A pair of angular contact bearings, 28 mm outside, holds a ball screw in a cast housing. This part keeps their outer rings in place against 1,070 N of peak thrust and carries the grease seal on that side.

Take the outer ring's exposed face as zero, with distances running outward along the screw. The housing's flat pad lies at 2.4 and has four M4 threads at ±16 across and ±11 up from the axis. The pair may be up to 0.5 short and must still be clamped.

The seal is 16 x 24 x 3 and runs on a 16 mm spacer. A lock nut, 22 mm in diameter with a 2.5 mm chamfer, begins at 5.5. Its socket must pass between your screw heads, which are 7 mm across. A wall lies 20 mm above the axis. The space is dry and closed. Quantity: 3,000 a year.

Clamping the rings, and not the pad, decides the depth. A 3 mm spigot reaches the outer ring while the pad lies at 2.4, so the plate stands 0.6 mm off the pad. It still clamps a pair that is 0.5 mm short.

The part is C45 plate, laser-cut to 42 x 32 mm and then turned. The flange is 5 mm thick. The spigot, 27.94 mm across, enters the housing's 28 mm bore freely. Spigot and seal seat are turned in one chucking, so the seal runs true to the bearings. The seat is 24 mm wide and 4 deep, with a 21 mm eye behind it.

On the outer side a recess, 24 mm wide and 2.5 deep, clears the lock nut's rim by 1 mm all round. The four screws stand 19.4 mm from the axis, which leaves nearly 32 mm between opposite heads for the socket. Blackening is enough in a dry housing.

The model, in OpenSCAD:

```openscad
// Bearing retainer. Along z from its face on the outer ring.

$fn = 96;

CLEAR_M4 = 4.5;
FIXED_D = 28;
LOCK_NUT_D = 22;
SEAL_D = 24;
SEAL_SEAT = 4;
EYE_D = 21;  // behind a seal
RETAINER_W = 42;
RETAINER_H = 32;
RETAINER_R = 5;
RETAINER_T = 5;
RETAINER_SPIGOT_D = FIXED_D - 0.06;
RETAINER_SPIGOT = 3;
RETAINER_EDGE = 0.3;
RETAINER_RELIEF_D = LOCK_NUT_D + 2;  // round the lock nut
RETAINER_RELIEF = 2.5;
RETAINER_BOLT_X = 16;  // four M4, from the axis; the lock nut's socket passes between their heads
RETAINER_BOLT_Z = 11;

eps = 0.01;
top = RETAINER_SPIGOT + RETAINER_T;

module four(a, b) {
    for (s = [1, -1], t = [-1, 1])
        translate([s * a, t * b, 0])
            children();
}

module plate() {
    translate([0, 0, RETAINER_SPIGOT])
        linear_extrude(RETAINER_T)
            offset(r = RETAINER_R)
                square([RETAINER_W - 2 * RETAINER_R, RETAINER_H - 2 * RETAINER_R], center = true);
}

module spigot() {
    r = RETAINER_SPIGOT_D / 2;
    rotate_extrude()
        polygon([
            [0, 0],
            [r - RETAINER_EDGE, 0],
            [r, RETAINER_EDGE],
            [r, RETAINER_SPIGOT + eps],
            [0, RETAINER_SPIGOT + eps]
        ]);
}

module through_hole(d) {
    translate([0, 0, -eps])
        cylinder(d = d, h = top + 2 * eps);
}

module seal_seat() {
    r = SEAL_D / 2;
    translate([0, 0, -eps])
        cylinder(r = r, h = SEAL_SEAT + eps);
    // chamfer at the mouth
    translate([0, 0, -eps])
        cylinder(r1 = r + RETAINER_EDGE + eps, r2 = r, h = RETAINER_EDGE + eps);
}

module retainer() {
    difference() {
        union() {
            plate();
            spigot();
        }
        through_hole(EYE_D);
        seal_seat();
        translate([0, 0, top - RETAINER_RELIEF])
            cylinder(d = RETAINER_RELIEF_D, h = RETAINER_RELIEF + eps);
        four(RETAINER_BOLT_X, RETAINER_BOLT_Z)
            through_hole(CLEAR_M4);
    }
}

retainer();
```
